On the inside of a cabinet door, this part catches a vertical latch bolt, 8 mm thick, which drops from above and holds the door against a pull of 400 N. Measured from the bolt's axis and its lowered tip, the door's inner face lies 46 mm outward, with two M4 threads at 12 mm to either side and 17 mm below the tip, and the latch's case begins 11 mm above the tip. The door may hang 3 mm high or low; as it closes, the part must push up the bolt's bevel, which ends 7 mm above the tip, and the product line needs 800 a year.

An angle does the job: one leg on the door, the other reaching 57 mm in under the latch. I cut it by laser from 4 mm S235, 40 mm wide, and bend it once; zinc protects it.

The bolt drops into a 10.3 × 14 mm opening. Its holding edge lies 0.3 mm from the bolt, so the shut door hardly rattles, and the other side has more room. Beyond the opening a 6.7 mm strip takes the pull and, on closing, rides under the bevel.

The bolt holds the angle 20 mm above its screws: 400 × 20 = 8 N m. Beside the two screw slots 31 mm of width is left in all, with a modulus of 83 mm³, so the stress is about 97 MPa, well below yield.

The slots are 4.5 mm wide and 7.5 mm high. They let the angle move 1.5 mm up or down, which takes up half of the door's 3 mm and sets how deep the bolt bites. The bolt bears the other half: on a low door it still reaches 5 − 1.5 = 3.5 mm below the angle's upper face, and on a high one that face lies 5 + 1.5 = 6.5 mm above the tip, still under the bevel's end at 7 mm.

The part in build123d (millimetres):

```python
"""Striker. Its slots set the bolt's bite. The bolt's axis is at x = y = 0 and its lowered tip at z = 1313; the door is toward +x."""

import math
from build123d import *

DOOR_IN = 300
LATCH_AT = (254, -40)
STRIKER_Z = 1318
BRACKET_T, BRACKET_W, BRACKET_Z, BRACKET_HOLES = 4, 40, 1296, 12
CLEAR = {3: 3.4, 4: 4.5, 5: 5.5, 6: 6.6, 8: 9}
BOTH = (-1, 1)
CUT = Mode.SUBTRACT


def outline(*points):
    """A closed sketch through (u, v) or (u, v, corner radius)."""
    turns = []
    for k, point in enumerate(points):
        here, r = Vector(point[:2]), point[2] if len(point) > 2 else 0
        a, b = ((Vector(points[i % len(points)][:2]) - here).normalized() for i in (k - 1, k + 1))
        half = math.radians(a.get_angle(b)) / 2
        turns.append((here + a * (r / math.tan(half)), r and here + (a + b).normalized() * (r / math.sin(half) - r), here + b * (r / math.tan(half))))
    with BuildSketch() as sketch:
        with BuildLine():
            for (start, middle, end), following in zip(turns, turns[1:] + turns[:1]):
                if (end - start).length > 1e-6:
                    ThreePointArc(start, middle, end)
                if (following[0] - end).length > 1e-6:
                    Line(end, following[0])
        make_face()
    return sketch.sketch


def rect(u0, u1, v0, v1, r=0, far=None):
    """A rectangle with corner radius r, or with radius far at v1."""
    far = r if far is None else far
    return outline((u0, v0, r), (u1, v0, r), (u1, v1, far), (u0, v1, far))


def window(u, v, wide, high, r=0):
    return rect(u - wide / 2, u + wide / 2, v - high / 2, v + high / 2, r)


def bent(points, t, r):
    """The section of sheet t along a centre line, with inside radius r, or the third number of a point."""
    line, sides = [Vector(point[:2]) for point in points], ([], [])
    ways = [(b - a).normalized() for a, b in zip(line, line[1:])]
    for k, here in enumerate(line):
        a, b = ways[max(k - 1, 0)], ways[min(k, len(ways) - 1)]
        shift = Vector(-a.Y - b.Y, a.X + b.X) * (t / 2 / (1 + a.dot(b)))
        turn, inside = a.cross(b).Z, points[k][2] if len(points[k]) > 2 else r
        for side, s in zip(sides, (1, -1)):
            spot = here + shift * s
            side.append((spot.X, spot.Y, 0 if abs(turn) < 1e-9 else inside + t * (turn * s < 0)))
    return outline(*sides[0], *reversed(sides[1]))


def prism(plane, sketches, start, end, mode):
    sketches = sketches if isinstance(sketches, list) else [sketches]
    extrude([plane.offset(start) * face for sketch in sketches for face in sketch.faces()], amount=end - start, dir=plane.z_dir, mode=mode)


def along_x(sketches, x0, x1, mode=Mode.ADD):
    """Extrudes sketches drawn in (y, z)."""
    prism(Plane.YZ, sketches, x0, x1, mode)


def along_y(sketches, y0, y1, mode=Mode.ADD):
    """Extrudes sketches drawn in (x, z)."""
    prism(Plane.XZ, sketches, -y1, -y0, mode)


def along_z(sketches, z0, z1, mode=Mode.ADD):
    """Extrudes sketches drawn in (x, y)."""
    prism(Plane.XY, sketches, z0, z1, mode)


def door_bracket(origin, top, tip):
    """An angle on a door's inner face, drawn from x = origin; its flange has its upper face at top."""
    x, z = DOOR_IN - BRACKET_T / 2 - origin, top - BRACKET_T / 2
    along_y(bent([(x, BRACKET_Z - 12), (x, z), (tip, z)], BRACKET_T, BRACKET_T), -BRACKET_W / 2, BRACKET_W / 2)


with BuildPart() as part:
    door_bracket(LATCH_AT[0], STRIKER_Z, -11)
    along_z(rect(-4.3, 6, -7, 7, 2), STRIKER_Z - BRACKET_T, STRIKER_Z, CUT)
    along_x([window(s * BRACKET_HOLES, BRACKET_Z, CLEAR[4], CLEAR[4] + 3, CLEAR[4] / 2) for s in BOTH], 0, DOOR_IN - LATCH_AT[0], CUT)

result = part.part
```
